- One side of the bracket between a robot leg's knee and its wheel: the side that turns freely, opposite the drive.
- Datum: knee axis; x down the foot, y across it; inner face at z = 0.
- On the axis: a knurled plastic bush, 8.1 mm across and 4.2 mm long, with a 10 mm flange outside.
- Foot base: a 9 mm thick block whose underside is at x = 51. It reaches 0.8 mm past z = 0 and has screw holes for 2.9 mm screws at x = 46.5, y = ±11.5.
- Front wall: joined to the base, 2.2 mm thick, its outer face at y = -20, up to x = -10. It also reaches 0.8 mm past z = 0.
- Inside, the leg's link turns 1.3 mm away.
- Load: 80 N along x at the bush, either way, when the wheel is pushed sideways.
- Sand, indoors. Six a year.

Six a year with rebates on one face and rounded edges on the other suit sintered nylon, which needs no tool. It is printed lying flat.

The plate is 3 mm thick, 40 mm wide, and runs from 23 mm above the axis to 51 mm below. The bush presses into an 8 mm hole through the full thickness. There, 80 N over 8 x 3 mm is 3.3 MPa, which PA12 carries easily.

Rebates 0.8 mm deep take the ends of base and front wall. They locate the cheek and carry an upward push from the foot. A downward pull goes through the two screws. Four slots take out about a sixth of the area. At the widest of the lower ones, two webs of about 6 x 3 mm remain, and 80 N gives 2.4 MPa in them. The outer edge is rounded by 1.2 mm.

The part in build123d (millimetres):

```python
"""Wheel idler cheek."""

import math
from build123d import *

HORN_HUB_D, HORN_TIP_D, HORN_ARM, HORN_T = 8.4, 5.4, 14.5, 2.5
FORK_IN, FORK_T = 18.5, 3  # inner face from the middle plane; thickness
FORK_OUT = FORK_IN + FORK_T
HORN_SINK, HORN_PLAY, PRINT_PLAY = 1.4, 0.1, 0.15  # play a side in a milled and in a printed pocket
HORN_TOP = FORK_OUT - HORN_SINK + HORN_T
BUSH_D = 8
M2_CLEAR = 2.4
M2_SINK = 4.5
LEAD_IN, FINE_LEAD_IN = 0.5, 0.3
CLEAR = {2.2: 2.6, 2.9: 3.4, 3.5: 4}
FOOT_HALF, FOOT_TOP, FOOT_DEPTH, FOOT_BASE_T, FOOT_WALL, FOOT_WALL_TOP = 20, 23, 51, 9, 2.2, 10
FOOT_SINK, FOOT_SCREW_X, FOOT_SCREW_Z, CHEEK_EDGE_R = 0.8, 11.5, 46.5, 1.2
HORN_RIM = 2.5  # round the horn's pocket, up to the horn's top: 14 MPa on its flank at stall
TOP_SLOT, TOP_SLOT_AT, SIDE_SLOT, SIDE_SLOT_AT = (7, 29), 15.5, (13, 4.5), (7, 13)
LOW_SLOT, LOW_SLOT_AT = (7, 28), 26  # wheel legs only
UP = (Align.CENTER, Align.CENTER, Align.MIN)


def polar(radius, angle):
    return radius * math.cos(math.radians(angle)), radius * math.sin(math.radians(angle))


def bore(at, along, d, depth):
    with Locations(Plane(at, z_dir=along)):
        Cylinder(d / 2, depth, align=UP, mode=Mode.SUBTRACT)


def countersink(at, along, d, head):
    with Locations(Plane(at, z_dir=along)):
        Cone(head / 2, d / 2, (head - d) / 2, align=UP, mode=Mode.SUBTRACT)


def seat(at, along, d, depth, lead_in=LEAD_IN):
    """A bore with a lead-in."""
    bore(at, along, d, depth)
    countersink(at, along, d, d + 2 * lead_in)


def block(xs, ys, zs, mode=Mode.ADD):
    with Locations((min(xs), min(ys), min(zs))):
        Box(*(abs(b - a) for a, b in (xs, ys, zs)), align=Align.MIN, mode=mode)


def lever(length, r0, r1):
    """The outline round two circles on the x axis."""
    angle = math.degrees(math.acos((r0 - r1) / length))
    (x0, y0), (x1, y1) = polar(r0, angle), polar(r1, angle)
    with BuildSketch(mode=Mode.PRIVATE) as outline:
        with BuildLine():
            ThreePointArc((x0, y0), (-r0, 0), (x0, -y0))
            Line((x0, -y0), (length + x1, -y1))
            ThreePointArc((length + x1, -y1), (length + r1, 0), (length + x1, y1))
            Line((length + x1, y1), (x0, y0))
        make_face()
    return outline.sketch


def horn_pocket(play=HORN_PLAY):
    return lever(HORN_ARM, HORN_HUB_D / 2 + play, HORN_TIP_D / 2 + play)


def joint_seat(horn, play, top=FORK_T):
    """Cuts the seat of a horn or of an idler bush in the plate being built."""
    if horn:
        extrude(Pos(0, 0, FORK_T - HORN_SINK) * horn_pocket(play), amount=HORN_T, dir=(0, 0, 1), mode=Mode.SUBTRACT)
        extrude(Pos(0, 0, top - FINE_LEAD_IN) * horn_pocket(play), amount=FINE_LEAD_IN, taper=-45, mode=Mode.SUBTRACT)
        bore((0, 0, 0), (0, 0, 1), HORN_HUB_D + 2 * play, FORK_T - HORN_SINK)
        bore((HORN_ARM, 0, 0), (0, 0, 1), M2_CLEAR, FORK_T)
        countersink((HORN_ARM, 0, 0), (0, 0, 1), M2_CLEAR, M2_SINK)
    else:
        seat((0, 0, FORK_T), (0, 0, -1), BUSH_D, FORK_T, FINE_LEAD_IN)


horn = False
low_slot = True

wall = FOOT_HALF if horn else -FOOT_HALF  # the edge that takes the front wall
with BuildPart() as cheek:
    with BuildSketch() as outline:
        with Locations(((FOOT_DEPTH - FOOT_TOP) / 2, 0)):
            Rectangle(FOOT_DEPTH + FOOT_TOP, 2 * FOOT_HALF)
        fillet(outline.vertices().group_by(Axis.X)[0], 4)
        fillet(outline.vertices().group_by(Axis.X)[-1], 2)
        with Locations((-TOP_SLOT_AT, 0)):
            RectangleRounded(*TOP_SLOT, 2, mode=Mode.SUBTRACT)
        with Locations(*[(SIDE_SLOT_AT[0], y * SIDE_SLOT_AT[1]) for y in (-1, 1)]):
            RectangleRounded(*SIDE_SLOT, 1.5, mode=Mode.SUBTRACT)
        if low_slot:
            with Locations((LOW_SLOT_AT, 0)):
                RectangleRounded(*LOW_SLOT, 2, mode=Mode.SUBTRACT)
        with Locations((FOOT_SCREW_Z, -FOOT_SCREW_X), (FOOT_SCREW_Z, FOOT_SCREW_X)):
            Circle(CLEAR[2.9] / 2, mode=Mode.SUBTRACT)
    extrude(amount=FORK_T)
    fillet(cheek.faces().sort_by(Axis.Z)[-1].outer_wire().edges(), CHEEK_EDGE_R)
    # rebates for the base and the front wall
    block((FOOT_DEPTH - FOOT_BASE_T - 0.1, FOOT_DEPTH), (-FOOT_HALF, FOOT_HALF), (0, FOOT_SINK), Mode.SUBTRACT)
    block((-FOOT_WALL_TOP - 0.2, FOOT_DEPTH), (wall, wall - math.copysign(FOOT_WALL + 0.1, wall)), (0, FOOT_SINK), Mode.SUBTRACT)
    if horn:
        extrude(Pos(0, 0, FORK_T) * horn_pocket(HORN_RIM), amount=HORN_T - HORN_SINK, taper=30)
    joint_seat(horn, PRINT_PLAY, HORN_TOP - FORK_IN)

result = cheek.part
```
